The front cover of a circuit breaker is held at its two upper corners far in front of the moulded case. A post bridges each gap.

Requirements, measured forward from the case's face:
- Case: brass insert flush with the face, M6, thread 10 deep, outside diameter 8.5. The thread is open at its inner end, with 2 mm of free room behind it.
- Cover: the back of its 3 mm wall lies at 82 mm. An M5 x 12 screw with a 0.5 mm spring washer comes through it from the front.
- Load: a share of the cover's weight, about 1 kg in all, and the shocks of the breaker's switching.
- The post must stay put when the cover screw is undone, and a spanner must reach it from the front or side.
- Indoor air.
- 8,000 a year.

The post has to be a spacer, a stud and a nut in one, and it needs something for a spanner. Hexagon bar 10 mm across flats gives all of this without milling, so it is turned from 11SMnPb30, which cuts freely, and zinc plated.

The body is 82 mm long, the whole gap. Its end face is wider than the 8.5 mm insert, so tightening clamps the post on the brass. The M6 stud is 10 mm long, as deep as the insert's thread. A relief of 4.6 mm diameter at its root lets the shoulder seat fully.

At the front, the M5 hole is 12 mm deep. The screw enters by 12 - 3 - 0.5 = 8.5 mm, so it cannot bottom before it clamps the cover.

The model, in build123d:

```python
"""Cover post. A hexagon post: M6 into the case, M5 for the cover's screw"""

from math import asin, atan2, cos, degrees, dist, radians, sin
from build123d import *

def polar(radius, angle, centre=(0, 0)):
    return (centre[0] + radius * cos(radians(angle)), centre[1] + radius * sin(radians(angle)))


def heading(a, b):
    return degrees(atan2(b[1] - a[1], b[0] - a[0]))


LEAD_IN = 0.4  # on a shoulder that pieces are pushed over
POST_STUD, POST_RELIEF = 10, (4.6, 2)  # the stud's length; its relief's diameter and length
CASE_FRONT = 80
COVER_WALL = 3
COVER_SCREW_SEAT = -5
COVER_POST, COVER_THREAD = (10, CASE_FRONT - COVER_SCREW_SEAT - COVER_WALL), 12  # across flats, length
CUT = Mode.SUBTRACT
AXES = {"x": (1, 0, 0), "y": (0, 1, 0), "z": (0, 0, 1)}


def plane(axis, at):
    """The sketch plane across an axis; its coordinates are (y, z), (x, z) or (x, y)."""
    return {"x": Plane.YZ.offset(at), "y": Plane.XZ.offset(-at), "z": Plane.XY.offset(at)}[axis]


def belt(*discs):
    """A sketch whose edge runs anticlockwise round discs (centre, radius): 0 is a corner, a negative radius a hollow."""
    following = discs[1:] + discs[:1]
    normals = [heading(a, b) - 90 + degrees(asin((ra - rb) / dist(a, b))) for (a, ra), (b, rb) in zip(discs, following)]
    with BuildSketch() as sketch:
        with BuildLine():
            for (a, ra), (b, rb), into, out in zip(discs, following, normals, normals[1:] + normals[:1]):
                Line(polar(ra, into, a), polar(rb, into, b))
                if rb:
                    wrap = (out - into) % 360 if rb > 0 else -((into - out) % 360)
                    ThreePointArc(polar(rb, into, b), polar(rb, into + wrap / 2, b), polar(rb, out, b))
        make_face()
    return sketch.sketch


def outline(*corners, radius=0):
    """A polygon of corners (u, v) or (u, v, radius)."""
    if sum(a[0] * b[1] - a[1] * b[0] for a, b in zip(corners, corners[1:] + corners[:1])) < 0:
        corners = corners[::-1]
    discs = []
    for before, corner, after in zip(corners[-1:] + corners, corners, corners[1:] + corners[:1]):
        turn = (heading(corner, after) - heading(before, corner) + 180) % 360 - 180
        r = (corner[2] if len(corner) > 2 else radius) * (1 if turn > 0 else -1)
        discs.append((polar(r / cos(radians(turn / 2)), heading(before, corner) + 90 + turn / 2, corner), r))
    return belt(*discs)


def circles(diameter, *centres):
    with BuildSketch() as sketch:
        with Locations(*(centres or [(0, 0)])):
            Circle(diameter / 2)
    return sketch.sketch


def pad(axis, start, end, sketch, draft=0, mode=Mode.ADD, blend=0):
    """Extrudes a sketch along an axis from start to end. On a moulding it narrows by the draft (widens, if that is negative), and the blend rounds its far end."""
    base, way = plane(axis, start), Vector(AXES[axis]) * (1 if end > start else -1)
    prisms = extrude(sketch.moved(base.location).faces(), amount=abs(end - start), dir=way, mode=Mode.PRIVATE if draft else mode)
    if draft:
        neutral, depth = Plane(base.origin, z_dir=way), Axis(base.origin, way)
        tapers = [prism.draft(prism.faces().filter_by(base, reverse=True), neutral, draft) for prism in prisms.solids()]
        add([taper.fillet(blend, taper.faces().sort_by(depth)[-1].edges()) if blend else taper for taper in tapers], mode=mode)


def pocket(axis, start, end, sketch, draft=0, blend=0):
    pad(axis, start, end, sketch, draft, CUT, blend)


def spin(*profile, mode=Mode.ADD):
    """Revolves a profile of (radius, z) about z."""
    revolve(outline(*profile).moved(Plane.XZ.location), Axis.Z, mode=mode)


def steps(start, *lengths, lead=0.4, lead_ins=()):
    """The profile of a turned shaft from z = start: (diameter, z at its end) for each step, chamfered at its ends and at the shoulders named."""
    profile = []
    for diameter, end in lengths:
        r = diameter / 2
        if start not in lead_ins:
            profile += [(r, start)]
        elif r > profile[-1][0]:
            profile += [(r - LEAD_IN, start), (r, start + LEAD_IN)]
        else:
            before, _ = profile.pop()
            profile += [(before, start - LEAD_IN), (before - LEAD_IN, start), (r, start)]
        profile += [(r, end)]
        start = end
    (r0, z0), (r1, z1) = profile[0], profile[-1]
    return [(0, z0), (r0 - lead, z0), (r0, z0 + lead), *profile[1:-1], (r1, z1 - lead), (r1 - lead, z1), (0, z1)]


def hexagon_section(across, height):
    """What the lathe leaves of a hexagon: its corners, chamfered at about 32 degrees."""
    rim, corner, fall = 0.49 * across, 0.6 * across, 0.07 * across
    return (0, 0), (rim, 0), (corner, fall), (corner, height - fall), (rim, height), (0, height)


def hexagon(across, height):
    """A hexagon with chamfered corners, from z = 0."""
    with BuildSketch() as sketch:
        RegularPolygon(across / 2, 6, major_radius=False)
    pad("z", 0, height, sketch.sketch)
    spin(*hexagon_section(across, height), mode=Mode.INTERSECT)


def post_stud():
    """The M6 stud of a post, with its thread relief, under z = 0."""
    spin(*steps(-POST_STUD, (6, -POST_RELIEF[1]), (POST_RELIEF[0], 1), lead=0.7))


length = COVER_POST[1]
with BuildPart() as post:
    hexagon(*COVER_POST)
    post_stud()
    pocket("z", length, length - COVER_THREAD, circles(5))

result = post.part
```
